Customers open this belly door of a toy quadcopter with one hand to charge the battery. Datum: body centre, on the belly's outer face; y forward, z up, mm.

- Hatch: 26.6 wide, y −38 to 23.7, in a 0.9 wall. In front a notch, 16.6 wide, runs on to y 31.
- Hinge cradles: 3.65 wide, centred on x ±9.9, y 27.5; axis at z 2.6. Opening angle 110°.
- Battery: 25 × 46 × 8, centred, carried by the door with its underside at z 5.4.
- Connector, 6.2 × 3.2 × 14, and its leads are stowed under the battery.
- Stops on the tray above: z 5.4, at (±11.8, −24).
- Free height above the hatch's rear end: up to z 15.
- Load: 8 N from the battery in a parcel shock. The door must stay shut.
- No tools and no loose parts. The battery needs air.
- 100,000 a year.

No loose parts means that hinge and catch are moulded with the door, in ABS.

The plate is 1 mm thick, with 16 vent slots. Two ribs, 4.4 mm high, carry the battery and leave 20 mm between them, so the 3.2 mm connector lies below it with 1.2 mm to spare. Under 8 N the ribs alone see about 12 MPa. In front, 3.4 mm pins stand out from a 16 mm knuckle.

The catch is a U-shaped spring, 12 mm wide, with legs 1.8 mm thick. Folding it up into the free height gives a long, soft spring in little length. Its barb reaches 0.9 mm over the hatch's edge, with a 15° slope that takes up play.

A tab stands 5 mm below the belly, with a lip for a fingertip. The lip has a window through which the mould forms the barb. I expect about 5.5 N to open it, to be tested along with the shock.

The part in build123d (millimetres):

```python
"""Battery door. Heights count from a plane 18.5 mm above the belly's outer face, so the brief's z 0 is BELLY here."""

import math
from functools import cache
from build123d import *

WALL = 0.9
DRAFT, LEAD_IN = 1.0, 0.3
BELLY = -18.5
DOOR_THICK = 1.0
DOOR_RIB = (1.2, 4.4)
DOOR_TOP = BELLY + DOOR_THICK
CELL_Z = DOOR_TOP + DOOR_RIB[1]
HATCH_WIDE, HATCH_REAR, HATCH_FRONT, DOOR_GAP = 26.6, -38, 23.7, 0.3
HINGE_Y, HINGE_R, PIN_D, KNUCKLE_WIDE, PIN_LONG = 27.5, 2.6, 3.4, 16, 3.2
HINGE_Z = BELLY + HINGE_R
KNUCKLE_POCKET = (4.4, 2)
LATCH_WIDE, LATCH_THICK, LATCH_GAP, LATCH_TOP = 12, 1.8, 3.2, -4
LATCH_TAB, LATCH_LIP = 5, (2.6, 1.3)  # the tab stands so far proud, with a lip for a fingertip to lift the door by
LATCH_LEAN = 4
LATCH_REAR, CATCH = HATCH_REAR + DOOR_GAP, BELLY + WALL + 0.05
BARB, BARB_WIDE, BARB_SLOPE = 0.9, 8, 15  # it reaches so far over the hatch's edge; its slope takes up the play, and locks by friction
DOOR_RIB_X = 10.6  # the cell lies on the door's two ribs; its plug and leads are stowed between them


def pad(x, y, z0, z1, draft=DRAFT, r=0):
    """A rib or pocket, x by y at z0 with corners of radius r, that narrows toward z1."""
    with BuildPart() as part:
        with BuildSketch(Plane.XY.offset(z0)):
            RectangleRounded(x, y, r) if r else Rectangle(x, y)
        extrude(amount=abs(z1 - z0), dir=(0, 0, math.copysign(1, z1 - z0)), taper=draft)
    return part.part


def put(shape, places, mode=Mode.ADD):
    """Adds or cuts a feature at each of the places."""
    add([shape.moved(p if isinstance(p, Location) else Location(p)) for p in places], mode=mode)


def cut(shape, places=((0, 0),)):
    put(shape, places, Mode.SUBTRACT)


def across_latch(section):
    """A section in y and z, drawn out to the latch's width, which narrows toward its top."""
    with BuildPart() as part:
        with BuildSketch(Plane.YZ):
            add(section)
        extrude(amount=LATCH_WIDE, both=True)
        put(pad(LATCH_WIDE, 20, DOOR_TOP, LATCH_TOP + 1) + pad(LATCH_WIDE, 20, DOOR_TOP, BELLY - LATCH_TAB, 0.6), [(0, LATCH_REAR)], Mode.INTERSECT)
    return part.part


def latch_arch(depth):
    """The outline of the latch's U, so far inside its outer face."""
    front = LATCH_REAR + 2 * LATCH_THICK + LATCH_GAP
    with BuildSketch() as arch:
        with Locations(((LATCH_REAR + front) / 2, DOOR_TOP)):
            Trapezoid(front - LATCH_REAR - 2 * depth, LATCH_TOP - DOOR_TOP - depth, 90 - LATCH_LEAN, align=(Align.CENTER, Align.MIN))
        fillet(arch.vertices().group_by(Axis.Y)[-1], LATCH_THICK + 0.6 - depth)
    return arch.sketch


def latch_window():
    """The window in the lip, through which the mould forms the barb's underside."""
    return Pos(0, (LATCH_REAR + HATCH_REAR - BARB) / 2) * pad(BARB_WIDE, BARB + DOOR_GAP, CATCH, BELLY - LATCH_TAB - 1, -1.2)


def latch():
    tip, rise = HATCH_REAR - BARB, CATCH + BARB * math.tan(math.radians(BARB_SLOPE))
    foot, (lip, lip_thick) = BELLY - LATCH_TAB, LATCH_LIP
    with BuildSketch() as section:
        add(latch_arch(0))
        add(latch_arch(LATCH_THICK), mode=Mode.SUBTRACT)
        Polygon((LATCH_REAR, DOOR_TOP), (LATCH_REAR, CATCH), (LATCH_REAR - 0.1, foot + lip_thick), (LATCH_REAR - lip, foot + lip_thick), (LATCH_REAR - lip, foot),
                (LATCH_REAR + LATCH_THICK - 0.2, foot), (LATCH_REAR + LATCH_THICK, DOOR_TOP), align=None)
    with BuildPart() as spring:
        add(across_latch(section.sketch))
        cut(latch_window())
        with BuildSketch(Plane.YZ):
            Polygon((tip, rise), (HATCH_REAR, CATCH), (LATCH_REAR + 0.5, CATCH), (LATCH_REAR + 0.5, CATCH + 3.5), (tip, rise + 0.4), align=None)
        extrude(amount=BARB_WIDE / 2, both=True)
    return spring.part


def door_rib():
    """The right one: it swings out from the knuckle to the door's edge, and runs out behind the cell."""
    end, knee = LATCH_REAR + 0.7, (DOOR_RIB_X, HATCH_FRONT - 7)
    with BuildPart() as bent:
        with BuildSketch(Plane.XY.offset(DOOR_TOP)):
            with BuildLine():
                FilletPolyline((KNUCKLE_WIDE / 2 - 1.2, HINGE_Y - 1.9), (KNUCKLE_WIDE / 2 - 1.2, HATCH_FRONT - 1.5), knee, (DOOR_RIB_X, end), radius=3)
                offset(amount=DOOR_RIB[0] / 2, kind=Kind.INTERSECTION)
            make_face()
        extrude(amount=DOOR_RIB[1], taper=DRAFT)
        split(bisect_by=Plane((0, end, DOOR_TOP + 0.8), z_dir=(0, -0.3, 1)), keep=Keep.BOTTOM)
    return bent.part


@cache
def make_door():
    """Vented and ribbed, with hinge pins in front and a U-shaped spring latch behind. The cell lies on the ribs."""
    front = HATCH_FRONT - 0.8
    with BuildPart() as door:
        with BuildSketch(Plane.XY.offset(BELLY)):
            with Locations((0, (front + LATCH_REAR) / 2)):
                RectangleRounded(HATCH_WIDE - 2 * DOOR_GAP, front - LATCH_REAR, 1)
            with Locations((0, HINGE_Y / 2)):
                Rectangle(KNUCKLE_WIDE, HINGE_Y)
            with Locations((0, LATCH_REAR)):
                RectangleRounded(LATCH_WIDE + 2.4, 2 * (LATCH_THICK + LATCH_GAP), 0.8, mode=Mode.SUBTRACT)
            with Locations((0, -4)), GridLocations(DOOR_RIB_X - 1, 4.5, 2, 8):
                SlotOverall(7, 2.4, mode=Mode.SUBTRACT)
        extrude(amount=DOOR_THICK)
        with BuildSketch(Plane.YZ):
            with Locations((HINGE_Y, HINGE_Z)):
                Circle(HINGE_R)
                Rectangle(HINGE_R, HINGE_R, align=Align.MAX)
        extrude(amount=KNUCKLE_WIDE / 2, both=True)
        with BuildSketch(Plane.YZ):
            with Locations((HINGE_Y, HINGE_Z)):
                Circle(PIN_D / 2)
        extrude(amount=KNUCKLE_WIDE / 2 + PIN_LONG, both=True)
        chamfer([e for e in door.edges().filter_by(GeomType.CIRCLE) if abs(e.radius - PIN_D / 2) < 0.01 and abs(e.center().X) > KNUCKLE_WIDE / 2 + 1], LEAD_IN)
        cut(pad(*KNUCKLE_POCKET, DOOR_TOP + 0.3, HINGE_Z + HINGE_R, -3), [(x, HINGE_Y) for x in (-KNUCKLE_POCKET[0] / 2 - 0.9, KNUCKLE_POCKET[0] / 2 + 0.9)])
        gusset = Pos(0, HINGE_Y - 8) * pad(DOOR_RIB[0], 13, DOOR_TOP, HINGE_Z + HINGE_R - 0.2)
        add([door_rib(), door_rib().mirror(Plane.YZ), gusset.split(Plane((0, HINGE_Y - 7.5, CELL_Z - 0.5), z_dir=(0, -0.45, 1)), Keep.BOTTOM), latch()])
    return door.part


result = make_door()
```
